- Lifting point on the back of a grab tine, used when the tine is craned in or taken off.
- Takes an ISO 3266 eyebolt, M24.
- Sits on a 12 mm back strip, on its outer face 1,712 mm from the grab's centreline, at the widest place. A weld between two strips crosses under it, and both are curved there, to an outer radius of 1,125 mm or more.
- It may reach 1,850 mm from the centreline.
- One tine weighs about 800 kg: 7.9 kN, sometimes at a slant.
- Painted, outdoors, rubbed by waste between lifts.
- 100 a year.

A 12 mm strip is too thin for an M24 thread, so the thread gets its own boss, turned from S355 bar that welds readily to the strip.

It is 40 mm high, which gives a thread length of 1.7 diameters less the lead-in, and it reaches 1,752 mm from the centreline. The diameter is 70 mm: 23 mm of wall round the thread, and a broad seat for the eyebolt's collar.

The round foot offers 220 mm of weld. With a 5 mm throat, 7.9 kN puts only 7 MPa on it in a straight pull, which leaves plenty for a slanted one. The strip's own weld has to be dressed flush first, so that the boss doesn't stand on it. The strip's curve still leaves a gap of 0.5 mm at two sides of the flat foot, which the weld bridges.

The upper edges of the thread and the rim have 2 mm chamfers, one to start the bolt and one so that waste slides off. The thread is masked for painting. Left bare and open to rain and waste between lifts, it would rust and pack with dirt, and the eyebolt might not screw home. So a greased M24 set screw, 40 mm long, goes in after painting and closes it whenever the eyebolt is out. It is tightened firmly against the strip, so that knocks don't shake it loose, and ends flush with the rim. Its socket is filled with grease too.

The model, in FreeCAD:

```python
"""Back boss. Takes an ISO 3266 M24 eyebolt, by which the tine is craned in.

Z = 0 is the foot on the back strip, and Z points away from the grab's centreline.
"""

import FreeCAD as App
import Part
from FreeCAD import Vector

BACK_BOSS_D, BACK_BOSS_H, BACK_BOSS_THREAD = 70, 40, 24  # a set screw as long as the boss is high closes the thread between lifts
LEAD_IN = 1


def ring(outside, inside, length):
    piece = Part.makeCylinder(outside / 2, length)
    return piece.cut(Part.makeCylinder(inside / 2, length))


boss = ring(BACK_BOSS_D, BACK_BOSS_THREAD, BACK_BOSS_H)
top_edges = [e for e in boss.Edges if e.CenterOfMass.z > BACK_BOSS_H - 0.01]
boss = boss.makeChamfer(2 * LEAD_IN, top_edges)

result = boss
Part.show(result)
```
